This is the right-hand landing skid of a 50 kg spraying drone, 300 a year, measured from the ground under the aircraft's centre (x to the right as seen from ahead, y aft, z up). Its ends enter two 18.2 mm sockets, open from 26 to 50 mm with a level M4 bolt at 38, along axes that start at (98, −233, 358) and (98, 192, 358) and run down and outward in a plane leaning 29°, the front one 43° forward and the rear one 43° aft; two 42 mm long rubber feet, each held by two M3 screws from outboard, 22° above and below level, stand at x = 288, y = −268 and 376, z = 16, and two 14 mm wide fuel-tank clamps of 18 mm bore need a level stretch at x = 250, z = 85, y = −136 and −60. Landing puts 300 N on the front foot, on wet ground.

Sockets, feet and clamps all lie in one leaning plane, so one bent tube can join them without a weld. I take 6061 tube, 18 × 2 mm, bent in the T4 temper, aged to T6 and then drilled.

The front foot's 300 N acts 172 mm outboard of its socket's mouth: 52 N m on a section modulus of 363 mm³ is 142 MPa, a little over half the alloy's yield.

There are seven bends. Six have a 40 mm radius, so they share a die; the rear heel has 62 mm. Between its bends the front floor stretch is 46 mm straight, enough for the 42 mm foot. From there the tube steps up 79 mm in its plane to the clamps' rail and down again to the rear foot.

The 4.5 mm cross holes lie 12 mm from the tube's ends, inside the sockets and clear of the highest bending. The feet's M3 screws cut into one wall, whose 2 mm gives four turns.

CAD program (FreeCAD, mm):

```python
"""Right skid, drawn flat in its own plane: x runs aft, y up the plane and inboard, z outboard and up. Its origin is the brief's (288, 0, 16)."""

import math
import FreeCAD as App
import Part
from FreeCAD import Vector

CLEAR = {2.5: 2.9, 3: 3.4, 4: 4.5, 5: 5.5, 6: 6.6}
FRAME_Z0 = 360
DECK_T = 2
DECK_Z = FRAME_Z0 - DECK_T
SKID_D, SKID_WALL, SKID_LEAN = 18, 2, 29
SKID_X = 288
FOOT_D = 32
FOOT_Y = (-268, 376)
FOOT_SCREW_ANGLE = 22
LEG_Y = {-1: -233, 1: 192}
LEG_ANGLE = 43
RAIL_RISE = 79
SKID_KNEE, SKID_TOE = 222, -322
SKID_STEPS = (-222, -182, 290, 330)
SKID_R, SKID_HEEL_R = 40, 62
LEG_SEAT = 26
LEG_PIN = 38


def make_plane(origin, x_dir, z_dir):
    return App.Placement(origin, App.Rotation(x_dir, z_dir.cross(x_dir), z_dir, "ZXY"))


ACROSS = make_plane(Vector(0, 0, 0), Vector(0, 1, 0), Vector(1, 0, 0))  # u = y, v = z, along +x
FRONT = make_plane(Vector(0, 0, 0), Vector(1, 0, 0), Vector(0, -1, 0))  # u = x, v = z, along -y


def sin(a):
    return math.sin(math.radians(a))


def cos(a):
    return math.cos(math.radians(a))


def tan(a):
    return math.tan(math.radians(a))


def disc(d, w0, w1, on):
    return Part.makeCylinder(d / 2, w1 - w0, Vector(0, 0, w0)).transformed(on.toMatrix())


LEG_TOP = (DECK_Z - FOOT_D / 2) / cos(SKID_LEAN)  # up the skid's plane
LEG_X = SKID_X - LEG_TOP * sin(SKID_LEAN)


def leg_plane(side, end):
    down = Vector(side * cos(LEG_ANGLE) * sin(SKID_LEAN), end * sin(LEG_ANGLE), -cos(LEG_ANGLE) * cos(SKID_LEAN))
    return make_plane(Vector(side * LEG_X, LEG_Y[end], DECK_Z), Vector(0, 0, 1) - down * down.z, down)


def skid_corners():
    """The skid's centre line in its plane: along y, up the plane, bend radius."""
    def leg(end, height):
        return (LEG_Y[end] + end * (LEG_TOP - height) * tan(LEG_ANGLE), height)
    top = LEG_TOP - LEG_SEAT * cos(LEG_ANGLE)
    steps = [(y, height, SKID_R) for y, height in zip(SKID_STEPS, (0, RAIL_RISE, RAIL_RISE, 0))]
    return [leg(-1, top), (*leg(-1, SKID_KNEE), SKID_R), (SKID_TOE, 0, SKID_R), *steps, (*leg(1, 0), SKID_HEEL_R), leg(1, top)]


def skid_plane(side):
    return make_plane(Vector(side * SKID_X, 0, FOOT_D / 2), Vector(0, 1, 0), Vector(cos(SKID_LEAN), 0, side * sin(SKID_LEAN)))


def skid_holes(side):
    """The cross holes' planes in the skid's own frame."""
    pin = App.Placement(Vector(0, 0, LEG_PIN), App.Rotation())
    return [skid_plane(side).inverse() * leg_plane(side, end) * pin * FRONT for end in (-1, 1)]


FOOT_SCREWS = [App.Placement(Vector(0, 0, 0), App.Rotation(Vector(0, 0, 1), a)) * ACROSS for a in (-FOOT_SCREW_ANGLE, FOOT_SCREW_ANGLE)]


def feet(side):
    turn = App.Rotation(Vector(0, 0, 1), 90 - 90 * side) * App.Rotation(Vector(1, 0, 0), 90)
    return [App.Placement(Vector(side * SKID_X, y, FOOT_D / 2), turn) for y in FOOT_Y]


def foot_holes(side):
    """The planes of the feet's screws in the skid's own frame."""
    return [skid_plane(side).inverse() * foot * screw for foot in feet(side) for screw in FOOT_SCREWS]


side = 1

corners = skid_corners()
points = [Vector(corner[0], corner[1], 0) for corner in corners]
edges = []
start = points[0]
for i in range(1, len(points) - 1):
    corner, radius = points[i], corners[i][2]
    back = (points[i - 1] - corner).normalize()
    ahead = (points[i + 1] - corner).normalize()
    half = back.getAngle(ahead) / 2
    trim = radius / math.tan(half)
    bend_start = corner + back * trim
    bend_end = corner + ahead * trim
    bend_mid = corner + (back + ahead).normalize() * (radius / math.sin(half) - radius)
    edges.append(Part.LineSegment(start, bend_start).toShape())
    edges.append(Part.Arc(bend_start, bend_mid, bend_end).toShape())
    start = bend_end
edges.append(Part.LineSegment(start, points[-1]).toShape())
path = Part.Wire(edges)


def sweep(radius):
    profile = Part.Wire([Part.Circle(points[0], points[1] - points[0], radius).toShape()])
    return path.makePipeShell([profile], True, False)


skid = sweep(SKID_D / 2).cut(sweep(SKID_D / 2 - SKID_WALL))
for plane in skid_holes(side):
    skid = skid.cut(disc(CLEAR[4], -SKID_D, SKID_D, plane))
for plane in foot_holes(side):
    skid = skid.cut(disc(3, 0, SKID_D, plane))

result = skid
Part.show(result)
```
